- Upright track that keeps a hanging furnace lid from swinging while a portal carries it.
- It is held on the flush inner faces of two horizontal beams of the side frame. Heights above the floor: lower beam 160 to 410, upper beam 2,730 to 2,880.
- Four rollers, 72 mm in diameter and 29 wide, run on its two sides in pairs 320 mm apart in height. The gap between facing rollers is 151 mm, and their eccentric collars adjust it. They run from 12 to 41 mm behind the front face.
- Roller centres travel between 650 and 1,770 mm up. A bronze pad slides on the front face.
- Load: 5 kN sideways, with the lid raised.
- Twelve a year, in a warm hall.

Rollers 151 mm apart call for a post 150 wide, which leaves 0.5 mm of play on each side. A stock 150 x 150 x 8 hollow section in S355 has that width and four usable faces, so the post is one saw cut at each end. Its width may be out by 1.2 mm, more than the play, so the rollers are set to each post with their eccentric collars, at the widest place on their way.

It is 2,600 long, far more than the rollers need, because it must reach both beams. It laps the lower one by 210 mm and the upper one by 70 mm.

With 5 kN at the middle of the 2,320 mm between the beams, the moment is 2.9 kN m. That gives 15 MPa and a deflection of 0.4 mm, less than the rollers' play.

The corner radius is drawn as 16 mm, but a cold-formed section with this wall may have up to 24. So 17 to 25 of each roller's 29 mm bears on the flat. Even 17 mm is enough: with all 5 kN on one roller the contact pressure is about 550 MPa, and S355 starts to yield under a roller at about 590.

The model, in FreeCAD:

```python
"""Guide post, upright along z. z = 0 is at the middle of its length, 1,500 above the floor."""

import FreeCAD as App
import Part
from FreeCAD import Vector

POST, POST_FOOT, POST_TOP = (150, 150, 8), 200, 2800


def rounded_bar(w, h, length, radius):
    bar = Part.makeBox(w, h, length, Vector(-w / 2, -h / 2, -length / 2))
    corners = [e for e in bar.Edges if e.BoundBox.ZLength > length / 2]
    return bar.makeFillet(radius, corners)


size = POST
length = POST_TOP - POST_FOOT

w, h, wall = size
outer = rounded_bar(w, h, length, 2 * wall)
inner = rounded_bar(w - 2 * wall, h - 2 * wall, length + 2 * wall, wall)

result = outer.cut(inner)
Part.show(result)
```
